- Job: close the frame's right side where the rear arm enters, keep rotor spray off the circuit boards, and carry shear between floor and deck.
- Datum: rotors' centre at the floor's upper face; x outward to the right, y aft, z up, mm.
- Floor and deck are 2 thick, 58 apart. Both have slots 1.5 x 16.5 at x 80.5, y -4, 45.5 and 95. Epoxy holds the wall's primed tabs and edges to both.
- The side wall ahead ends at y -15, inner face x 96.5. The one behind starts at y 106, inner face x 101.5.
- The arm's clamp reaches in to x 91; the boards' plugs end at x 60.
- The arm's leads pass through a 35 x 23 slot grommet at y 44, z 20. An antenna with a 6.35 thread mounts at y 1, z 40.
- Load: up to 660 N of shear from a rear leg at landing.
- Outdoors, wet; 40 a year.

The wall has to pass inside the arm's clamp and still meet two side walls further out. A shallow channel does both: its web stands at x 80 to 81, 10 mm clear of the clamp, and its end flanges reach outward.

The flanges are unequal, 16 mm in front and 21 mm behind, because the two side walls stand at different widths. Each stops 0.5 mm short of its neighbour. At 125 mm long, the channel overlaps both wall ends.

It is 1 mm 5052-H32, laser-cut and folded with a 1 mm inner radius, which this alloy takes without cracking. Three tabs, 16 mm wide and 62 mm high overall, end flush with the outer faces of floor and deck.

The lead slot takes 23 mm out of the 58 mm height. The remaining 35 mm carries 660 N at 660/35 = 19 MPa, so 1 mm is enough. A 6.5 mm hole takes the antenna.

CAD program (FreeCAD, mm):

```python
"""Right splash wall. The origin is in the middle of its inner face, at x 80, y 45.5, z 29 from the brief's datum; here x runs forward, y up and z outward."""

import FreeCAD as App
import Part
from FreeCAD import Vector

ARM_Z = 330
CLAMP_H = 58
PLATE_T, WALL_T = 2, 1
FLOOR, CEILING = ARM_Z - CLAMP_H / 2, ARM_Z + CLAMP_H / 2
BELLY, DECK = FLOOR - PLATE_T, CEILING + PLATE_T
TAB_L = 16
SIDE_WALL_X = 97
REAR_WALL_X = 102
SPLASH_X, SPLASH_Y, SPLASH_L, SPLASH_TABS = 80, 45.5, 125, (-4, 45.5, 95)
SPLASH_PORT, SPLASH_PORT_AT, SPLASH_HOLE_AT = (35, 23), (44, 321), (1, 341)
SMA_HOLE = 6.5


def box_up(length, width, height, x=0, z=0):
    """Box centred on x and y = 0, standing on z."""
    return Part.makeBox(length, width, height, Vector(x - length / 2, -width / 2, z))


def rounded_block(width, height, radius):
    """Block along y, with its two long bottom edges rounded."""
    block = box_up(width, CLAMP_H, height)
    edges = [e for e in block.Edges
             if abs(e.CenterOfMass.z) < 1e-6 and abs(e.CenterOfMass.y) < 1e-6]
    return block.makeFillet(radius, edges)


def channel(width, height, thickness):
    """Channel along y, bent from sheet: its back lies on z = 0, and the inner radius is one thickness."""
    outer = rounded_block(width, height, 2 * thickness)
    inner = rounded_block(width - 2 * thickness, height - thickness, thickness)
    return outer.cut(inner.translated(Vector(0, 0, thickness)))


def slot(length, width, height):
    """Slot along x, centred on the origin and standing on z = 0."""
    r = width / 2
    a = length / 2 - r
    wire = Part.Wire([
        Part.LineSegment(Vector(-a, -r, 0), Vector(a, -r, 0)).toShape(),
        Part.Arc(Vector(a, -r, 0), Vector(a + r, 0, 0), Vector(a, r, 0)).toShape(),
        Part.LineSegment(Vector(a, r, 0), Vector(-a, r, 0)).toShape(),
        Part.Arc(Vector(-a, r, 0), Vector(-a - r, 0, 0), Vector(-a, -r, 0)).toShape(),
    ])
    return Part.Face(wire).extrude(Vector(0, 0, height))


def make_left_splash_wall():
    """It stands back in the open side, from the waist wall to the rear wall: it carries the frame's shear past the rear arm, and keeps the rotor's spray off the boards.
    The origin is in the middle of its inner face, and its own x runs aft."""
    front, rear = (x - WALL_T - SPLASH_X for x in (SIDE_WALL_X, REAR_WALL_X))
    part = channel(SPLASH_L, rear, WALL_T)
    # the front flange is the shorter
    part = part.cut(box_up(4 * WALL_T, CLAMP_H, rear, -SPLASH_L / 2, front))
    tabs = [box_up(TAB_L, DECK - BELLY, WALL_T, y - SPLASH_Y) for y in SPLASH_TABS]
    part = part.multiFuse(tabs).removeSplitter()
    # for the grommet round the arm's leads, and for a switch or an antenna
    x, y = SPLASH_PORT_AT
    part = part.cut(slot(*SPLASH_PORT, WALL_T).translated(Vector(x - SPLASH_Y, y - ARM_Z, 0)))
    x, y = SPLASH_HOLE_AT
    return part.cut(Part.makeCylinder(SMA_HOLE / 2, WALL_T, Vector(x - SPLASH_Y, y - ARM_Z, 0)))


result = make_left_splash_wall().mirror(Vector(0, 0, 0), Vector(1, 0, 0))
Part.show(result)
```
